A scraper plane's blade, 73 mm wide and 1.5 to 2.5 mm thick, lies on a bed and has to be gripped at two heights by one finger-turned screw. The part wanted rocks between two walls 74.4 mm apart, on 5 mm dowels that stand 5.2 mm out of each wall; their axis lies 8.4 mm in front of the face of a 1.6 mm blade. A 5/16-18 screw bears on the blade 35 mm above this axis with up to 1,070 N, and the reaction must press the blade near its cutting edge, which is some 42 mm below the axis, while shavings rise in front of it. Workshops are dry, hands are sweaty, and 2,000 are needed a year.

This is a two-armed lever. With the screw 35 mm above the dowels and a lip about 21.5 mm below, 1,070 N becomes 1,740 N at the lip, and each dowel carries 1,400 N. I choose ductile iron, sand cast and painted.

A round cross bar, 10 mm thick and 74 mm long, takes the dowels in one 5.03 mm bore that runs right through, so a dowel driven inward can be pushed out. Above it the plate narrows to a triangle with a 4 mm web and a raised rim, which puts the metal along the lines from screw to dowels. The screw's boss is 19.6 mm across and gives 9.5 mm of thread.

Below the bar a curved apron ends in a flat lip 4.6 mm tall, milled to bear across the blade; the curve leads shavings forward. Behind the boss 1.5 mm is milled away, so that the top can swing further back when a thick blade is slid in.

CAD program (CadQuery, mm):

```python
"""Clamp cap. The dowels' axis lies at x = 16, z = 33.5; x runs forward, square to the blade, and z runs up it."""

import math

import cadquery as cq

ADJUST_D = 7.94
PIN_D = 5
PIN_PLAY = 0.03  # of the dowels in the bar's bore
DRAFT = 2
STOCK = 2  # on the lip and the bar's ends, which are machined
BED = 6
PLATE_HALF = 36
CAP_X, CAP_Z, SCREW_Z = 16, 33.5, 68.5
CAP_BACK, CAP_WEB, CAP_HALF, BAR_R = 12.5, 4, 37, 5
RIM_LINE, RIM_WIDTH, RIM_HEIGHT = [(40, 35.5), (18, 52.5), (5.5, 69)], 6.5, 6.5
CAP_BOSS_R, CAP_BOSS_X, CAP_BOSS_ROUND, CAP_BLEND = 9.8, 23.5, 4.5, 2
LIP_Z, APRON_BACK = 9.5, 11
CAP_RELIEF, CAP_RELIEF_Z = 1.5, SCREW_Z - 5  # milled behind the boss, so that the cap opens for a blade 3.2 thick
BLADE_THICK = 1.6
BLADE_FACE = BED + BLADE_THICK


def cap_casting():
    """The raw casting, with stock on the lip and the bar's ends."""
    path = cq.Workplane("YZ", origin=(CAP_BACK, 0, 0)).moveTo(*RIM_LINE[0]).threePointArc(*RIM_LINE[1:])
    start = cq.Plane(origin=path.val().startPoint(), xDir=(1, 0, 0), normal=path.val().tangentAt(0))
    rim = (
        cq.Workplane(start)
        .moveTo(0, -RIM_WIDTH / 2)
        .ellipseArc(RIM_HEIGHT, RIM_WIDTH / 2, -90, 0)
        .ellipseArc(RIM_HEIGHT, RIM_WIDTH / 2, 0, 90)
        .close()
        .sweep(path)
    )

    # apron and web
    top, toe = (CAP_BACK + CAP_WEB + 0.5, CAP_Z - 4), (CAP_BACK + 1, LIP_Z + 0.3)
    reach, drop = top[0] - toe[0], top[1] - toe[1]
    radius = (reach**2 + drop**2) / (2 * reach)  # the arc leaves the top straight down
    half = math.asin(drop / radius) / 2
    middle = (top[0] - radius * (1 - math.cos(half)), top[1] - radius * math.sin(half))
    cap = (
        cq.Workplane("XZ")
        .moveTo(*top)
        .threePointArc(middle, toe)
        .lineTo(CAP_BACK, LIP_Z)
        .lineTo(CAP_BACK, SCREW_Z)
        .lineTo(CAP_BACK + CAP_WEB, SCREW_Z)
        .lineTo(CAP_BACK + CAP_WEB, CAP_Z)
        .close()
        .extrude(CAP_HALF, both=True)
    )
    back = cq.Workplane("YZ", origin=(CAP_BACK, 0, 0))
    (y0, z0), (y1, z1), (y2, z2) = RIM_LINE
    outline = (
        back.moveTo(-y0, 0)
        .lineTo(y0, 0)
        .lineTo(y0, z0)
        .threePointArc((y1, z1), (y2, z2))
        .lineTo(-y2, z2)
        .threePointArc((-y1, z1), (-y0, z0))
        .close()
        .extrude(RIM_HEIGHT)
    )
    sides = back.rect(2 * PLATE_HALF, 200).extrude(RIM_HEIGHT, taper=DRAFT)
    cap = cap.intersect(outline).intersect(sides)

    # cross bar and rims
    bar_x = CAP_X + BAR_R
    bar_base = BAR_R + 0.25
    bar_top = bar_base - (bar_x - CAP_BACK) * math.tan(math.radians(DRAFT))
    bar = (
        cq.Workplane("XZ")
        .moveTo(CAP_BACK, CAP_Z - bar_base)
        .lineTo(bar_x, CAP_Z - bar_top)
        .lineTo(bar_x, CAP_Z + bar_top)
        .lineTo(CAP_BACK, CAP_Z + bar_base)
        .close()
        .extrude(CAP_HALF + 2, both=True)
        .edges("|Y and >X")
        .fillet(BAR_R)
    )
    cap = cap.union(bar).union(rim).union(rim.mirror("XZ"))
    cap = cap.intersect(back.rect(2 * (CAP_HALF + STOCK), 200).extrude(15, taper=DRAFT))

    # screw boss
    seat = cq.Workplane("YZ", origin=(CAP_BACK, 0, SCREW_Z)).plane.location
    cone = cq.Solid.makeCone(CAP_BOSS_R, CAP_BOSS_R - 0.4, CAP_BOSS_X - CAP_BACK).moved(seat)
    cap = cap.union(cq.Workplane(obj=cone).edges(">X").fillet(CAP_BOSS_ROUND))

    # the boss blends into the rims, and all three into the web
    web = cap.faces("+X").faces("<X").edges("not <Z")
    saddles = cap.edges("%BSPLINE").filter(
        lambda e: e.Center().x > CAP_BACK + 1
        and math.hypot(e.Center().y, e.Center().z - SCREW_Z) < CAP_BOSS_R
    )
    cap = cap.newObject(web.vals() + saddles.vals()).fillet(CAP_BLEND)

    # lip, and back of apron and bar
    lip = (
        cq.Workplane("XZ")
        .polyline([
            (CAP_BACK, LIP_Z), (CAP_BACK, CAP_Z + 8), (APRON_BACK, CAP_Z + 3), (APRON_BACK, LIP_Z + 10),
            (BLADE_FACE - STOCK, LIP_Z + 1.8), (BLADE_FACE - STOCK, LIP_Z + 0.3),
        ])
        .close()
        .extrude(CAP_HALF + STOCK, both=True)
    )
    apron_back = (
        cq.Workplane("ZY", origin=(CAP_BACK, 0, 0))
        .rect(200, 2 * PLATE_HALF)
        .extrude(10, taper=DRAFT)
    )
    bar_back = (
        cq.Workplane("ZY", origin=(CAP_BACK, 0, CAP_Z))
        .rect(2 * BAR_R + 0.5, 2 * (CAP_HALF + STOCK))
        .extrude(10, taper=DRAFT)
    )
    return cap.union(lip.intersect(apron_back.union(bar_back)))


machined = cq.Workplane(origin=(BLADE_FACE, 0, 0)).box(30, 2 * CAP_HALF, 200, centered=(False, True, True))
relief = (
    cq.Workplane(origin=(CAP_BACK + CAP_RELIEF - 10, 0, CAP_RELIEF_Z))
    .box(10, 2 * CAP_HALF, 30, centered=(False, True, False))
)
pin_hole = (
    cq.Workplane("XZ", origin=(CAP_X, 0, CAP_Z))
    .circle((PIN_D + PIN_PLAY) / 2)
    .extrude(2 * CAP_HALF, both=True)
)
screw_hole = cq.Workplane("YZ", origin=(0, 0, SCREW_Z)).circle(ADJUST_D / 2).extrude(30)

result = cap_casting().intersect(machined).cut(relief).cut(pin_hole).cut(screw_hole)
```
